Workpieces are located by a pin that enters a 3 mm hole by at least 5 mm and may have to push with 633 N on its tip. It is pressed through an aluminium plate 31.75 mm thick, with a steel collar let into each face, all with 6 mm H7 holes, and must stand at least 14 mm ahead of the plate; up to 5 mm may show behind. Production is 500 a year, and the tip rubs on steel parts at every cycle.

Rubbing on steel calls for a hard surface, so both ends are turned on O1 drill rod, which is then hardened to 56 HRC, ground and blackened.

The body is ground to 6.025 mm, a press fit in the 6 mm holes. Of its 50.8 mm, 3 mm stay behind the plate, 31.75 mm lie in it, and 16 mm stand ahead. The tip is 2.7 mm in diameter and 6.2 mm long, with 0.15 mm of play all round in a 3 mm hole. On the chamfered end face, 2.1 mm wide, the push gives 633/3.46 = 183 MPa, low for hardened steel.

A sharp corner at the tip's root could crack in hardening or at a side knock, so it has a 0.5 mm fillet; that still leaves 5.7 mm to enter the hole. Chamfers of 0.5 mm on the body lead it into the press fit.

CAD program (CadQuery, mm):

```python
"""Tool pin."""

import cadquery as cq

LEAD = 0.5  # lead-in chamfer
EDGE = 0.3  # broken edge
PIN_D = 6.025
PIN_L = 50.8
PIN_TIP_D, PIN_TIP_L = 2.7, 6.2

shoulder = PIN_L - PIN_TIP_L
pin = (
    cq.Workplane("XY")
    .circle(PIN_D / 2)
    .extrude(shoulder)
    .edges("%CIRCLE")
    .chamfer(LEAD)
)
pin = pin.union(
    cq.Workplane("XY", origin=(0, 0, shoulder)).circle(PIN_TIP_D / 2).extrude(PIN_TIP_L)
)
pin = pin.edges(cq.selectors.RadiusNthSelector(0)).edges("<Z").fillet(LEAD)
pin = pin.faces(">Z").edges().chamfer(EDGE)

result = pin
```
